At the end of a conveyor beam the chain turns round an idler wheel. A part on each side of the beam ties the wheel's fixed axle to it.
- Datum: the axle, tapped M8 at both ends, 92.4 mm above the beam's underside.
- The beam is 70 mm wide and ends 32 mm behind the axle. Its sides have T-slots for M6, 30, 60 and 90 mm above its underside.
- Blocks flush with the beam's sides fill the space beside the wheel and take the chain's pull.
- Chain and pallets: stay inside the chain's outer edge, 37 mm above and ahead of the axle.
- Load on each part when a stack tips over the end: 980 N down at the axle.
- 240 a year, for left and right sides.

A flat plate does this, laser cut from 6 mm S235, deburred and zinc plated. With plain holes and no bends, it can be turned over, so one piece serves both sides.

It reaches 34 mm ahead of the axle and 32 mm above it, inside the chain's outline, so pallets touch only the chain. The nose is rounded to 32 mm, and the lower front slopes back to the beam's underside.

A 9 mm hole takes the axle's M8 screw. Two 6.6 mm holes sit 47 mm behind the axle, on the upper and lower slots. The load makes 980 × 47 = 46 N m there, and with the screws 60 mm apart each holds about 770 N along its slot by clamping. Using the outer two slots gives that spacing.

The model, in build123d:

```python
"""Idler cheek."""

from build123d import *

CLEAR = {3: 3.4, 4: 4.5, 5: 5.5, 6: 6.6, 8: 9, 10: 11, 12: 13.5}
CHAIN_H = 14.7
BEAM_Z = 560
BEAM_DECK = 105
BEAM_SLOTS = (30, 60, 90)
STRIP_T = 10
CHAIN_TOP = BEAM_Z + BEAM_DECK + STRIP_T + CHAIN_H
END_R = 30
IDLER_Z = CHAIN_TOP - CHAIN_H / 2 - END_R
CHEEK_T = 6
CHEEK_NOSE = 34
CHEEK_TOP = 32
CHEEK_BACK = 60
CHEEK_SCREW = 47


def outline(points, radius=0):
    """A closed polygon, its corners rounded."""
    turning = sum(a[0] * b[1] - a[1] * b[0] for a, b in zip(points, points[1:] + points[:1]))
    with BuildSketch() as sketch:
        Polygon(*(points if turning > 0 else points[::-1]), align=None)
        if radius:
            fillet(sketch.vertices(), radius)
    return sketch.sketch


def cheek_holes():
    return [(-CHEEK_SCREW, BEAM_Z + z - IDLER_Z) for z in BEAM_SLOTS[::2]]


low = BEAM_Z - IDLER_Z
with BuildPart() as part:
    with BuildSketch() as side:
        add(outline([(-CHEEK_BACK, low), (0, low), (CHEEK_NOSE, -CHEEK_NOSE / 2), (CHEEK_NOSE, CHEEK_TOP), (-CHEEK_BACK, CHEEK_TOP)]))
        fillet(side.vertices().group_by(Axis.X)[-1], CHEEK_TOP)
    extrude(amount=CHEEK_T)
    Hole(CLEAR[8] / 2)
    with Locations(cheek_holes()):
        Hole(CLEAR[6] / 2)

result = part.part
```
